Six keys of a handheld meter work contacts printed on its board, in dusty places. Axes u, v are the case's x, y turned 26° anticlockwise about the foot centre; heights are from the board. Millimetres.

- Key openings (u,v): (13.7,39.5) (13.2,31.8) (29.8,30.7) (32.6,39.3); (13.7,30.5) (17.4,16.1) (22.3,15.3) (29.9,29.6); (-3.5,39.5) (-4.7,33.7) (4.4,34.2) (4.8,39.6); (-4.9,32.7) (-5.9,26.8) (4.9,27.5) (5.1,33.1); (-5.9,25.8) (-6.7,19.7) (5.1,20.3) (5.4,26.4); (-5.9,18.6) (-6.1,12.6) (5.2,7.2) (5.4,19.2).
- Case underside at 4; outer face at 7.6 round the first two openings, 6 round the rest.
- Case bosses, 4.2 diameter, at case x, y (2.6,22.5) and (-10,46); five case posts, 1.6 diameter, at (-2,47), (-7.5,36), (13.8,20.3), (-13.9,11) and (-0.3,17.5), end at 0.8.
- The board's left edge runs from case x, y (-20.6,31) to (-19.4,39). Pegs and pins of a jack behind the board stand 0.8 out of it within x 1.4 to 16, y 6.8 to 17.6.
- Conductive pills 3 x 0.5, one under each key's middle.
- Travel 0.8 to 1.2, finger force up to 5 N, self-returning.
- No dust path to the contacts.
- 30,000 a year.

A single sheet of rubber gives return spring, dust seal and six keys at once, so this is one compression moulding in 30 Shore A silicone. The pills are laid into the mould.

A 1 mm mat lies on the board, located by holes over the two bosses and pinched 0.2 mm by the posts. At REF, the third key, the opening in the brief leaves too narrow a seal: by the outer corner the hollow would end 0.24 mm from the board's edge, and the usual spread of board outline and rubber, about 0.2 mm each, could open it to dust. REF therefore sits 0.8 mm further toward +u, which leaves 0.9 mm, and 0.5 mm at the worst of that spread. The case's designer is asked to move REF's opening by the same 0.8 mm, and the board's designer its contact, before the mould is made; in the old opening, with 0.3 mm of play, the key would not fit. Each key stands on a skirt 3.4 mm high with a 0.53 mm wall, which folds under the finger. The force is estimated at 2.5 to 4 N, to be tested; there is no click.

Inside, a 3.2 mm stem ends 1.4 mm above the board. The 0.5 mm pill takes part of that and leaves 0.9 mm of travel, with the board as the stop.

Keys are 0.3 mm smaller than their openings all round. They stand 1.3 mm proud, so 0.4 mm still shows when pressed. A channel 1 mm wide and 0.3 mm deep under the mat joins the six hollows, so air can move from a pressed key to the others.

The model, in CadQuery:

```python
"""Keypad."""

import math
import cadquery as cq

FACE = 14  # the case's outer face; like FASCIA_SEAT and BOARD_Z, measured from the plane where the case's shells meet, not from the board
FASCIA_SEAT, FASCIA_THICK = 13.3, 2.3
FASCIA_TOP = FASCIA_SEAT + FASCIA_THICK
KEY_SLANT = 26
KEYS = {"dB": [(13.7, 39.5, 3.5), (13.2, 31.8, 3.7), (29.8, 30.7, 2), (32.6, 39.3, 2.8)],
        "wavelength": [(13.7, 30.5, 3.2), (17.4, 16.1, 1.5), (22.3, 15.3, 1.6), (29.9, 29.6, 2.3)],
        "REF": [(-2.7, 39.5, 2), (-3.9, 33.7, 2), (5.2, 34.2, 2), (5.6, 39.6, 2)],  # 0.8 toward +u from the brief's opening, to seal at the board's edge
        "VFL": [(-4.9, 32.7, 2), (-5.9, 26.8, 2), (4.9, 27.5, 2), (5.1, 33.1, 2)],
        "RJ45": [(-5.9, 25.8, 2), (-6.7, 19.7, 2), (5.1, 20.3, 2), (5.4, 26.4, 2)],
        "power": [(-5.9, 18.6, 2), (-6.1, 12.6, 2), (5.2, 7.2, 2), (5.4, 19.2, 2)]}
KEY_PLAY, KEY_PROUD, KEY_EDGE = 0.3, 1.3, 0.7
KEY_TRAVEL, KEY_FOOT, STEM_D = 0.9, 3, 3.2  # the foot is where a key meets its skirt, over the stem's end
MAT = [(-12.5, 7.8), (1.4, 7.8), (1.4, 18.8), (15.4, 18.8), (15.4, 49.8), (-13.5, 49.8), (-14.5, 40.5), (-20.3, 36.5), (-20.7, 30), (-17.3, 16.5)]
MAT_THICK = 1
PILL_THICK = 0.5
AIRWAY = (1, 0.3)
SKIRT, SKIRT_OUT = 0.53, 0.45  # wall, and foot out from the key's hole; in 30 Shore A the skirts fold at 2.5 to 4 N, without a click
BOARD_Z, BOARD_THICK = 6.8, 1.2
BOARD_TOP = BOARD_Z + BOARD_THICK
MAT_Z = -KEY_TRAVEL - PILL_THICK  # in the keypad's frame, whose z = 0 is the stems' end
STEM_Z = BOARD_TOP - MAT_Z
BOARD_SCREWS = [(2.6, 22.5), (-10, 46), (21.2, 84), (-21.2, 84)]
BOSS_D = 4.2


def inset(points, step):
    """An anticlockwise ring of points, each moved inward by the step."""
    ring = [cq.Vector(p[0], p[1]) for p in points]
    moved = []
    for a, p, b in zip(ring[-1:] + ring, ring, ring[1:] + ring):
        u, v = (p - a).normalized(), (b - p).normalized()
        shift = cq.Vector(-u.y - v.y, u.x + v.x) * (step / (1 + u.dot(v)))
        moved.append((p + shift).toTuple())
    return moved


def key_shape(name, grow):
    """A key's hole in its slanted frame, grown all round."""
    corners = inset(KEYS[name], -grow)
    sketch = cq.Sketch().polygon(corners + corners[:1])
    for corner, (_, _, r) in zip(corners, KEYS[name]):
        sketch = sketch.vertices(cq.selectors.NearestToPointSelector(corner)).fillet(r + grow).reset()
    return sketch


def key_middle(name):
    return key_shape(name, 0).faces().val().Center().toTuple()[:2]


def key_top(name):
    return KEY_PROUD + (FASCIA_TOP if name in ("dB", "wavelength") else FACE) - STEM_Z


def key_cone(name, *levels):
    sections = [key_shape(name, grow).moved(cq.Location((0, 0, z))) for grow, z in levels]
    return cq.Workplane("XY").placeSketch(*sections).loft(ruled=True)


def key_hollow(name, wall):
    """The room under a key, inside a skirt of that wall."""
    return key_cone(name, (SKIRT_OUT - wall, MAT_Z), (SKIRT_OUT - wall, MAT_Z + MAT_THICK), (-KEY_PLAY - wall, KEY_FOOT))


def key(name):
    """A key on its skirt."""
    return (
        cq.Workplane("XY", origin=(0, 0, KEY_FOOT))
        .placeSketch(key_shape(name, -KEY_PLAY))
        .extrude(key_top(name) - KEY_FOOT)
        .faces(">Z")
        .edges()
        .fillet(KEY_EDGE)
        .union(key_cone(name, (SKIRT_OUT, MAT_Z + MAT_THICK), (-KEY_PLAY, KEY_FOOT)))
    )


def make_keypad():
    """In the keys' slanted frame."""
    middles = [key_middle(name) for name in KEYS]
    keypad = (
        cq.Workplane("XY", origin=(0, 0, MAT_Z))
        .polyline(MAT)
        .close()
        .extrude(MAT_THICK)
        .edges("|Z")
        .fillet(1)
        .pushPoints(BOARD_SCREWS[:2])
        .circle(BOSS_D / 2 + 0.05)
        .cutThruAll()
        .rotate((0, 0, 0), (0, 0, 1), -KEY_SLANT)
    )
    for (x0, y0), (x1, y1) in zip(middles, middles[1:]):  # lets the air pass from key to key
        keypad = keypad.cut(
            cq.Workplane("XY", origin=(0, 0, MAT_Z))
            .moveTo((x0 + x1) / 2, (y0 + y1) / 2)
            .slot2D(math.hypot(x1 - x0, y1 - y0) + AIRWAY[0], AIRWAY[0], math.degrees(math.atan2(y1 - y0, x1 - x0)))
            .extrude(AIRWAY[1])
        )
    for name in KEYS:
        keypad = keypad.union(key(name))
    for name in KEYS:
        keypad = keypad.cut(key_hollow(name, SKIRT))  # leaves the thin skirts
    stems = cq.Workplane("XY").pushPoints(middles).circle(STEM_D / 2).extrude(KEY_FOOT)  # stems for the pills
    return keypad.union(stems)


result = make_keypad()
```
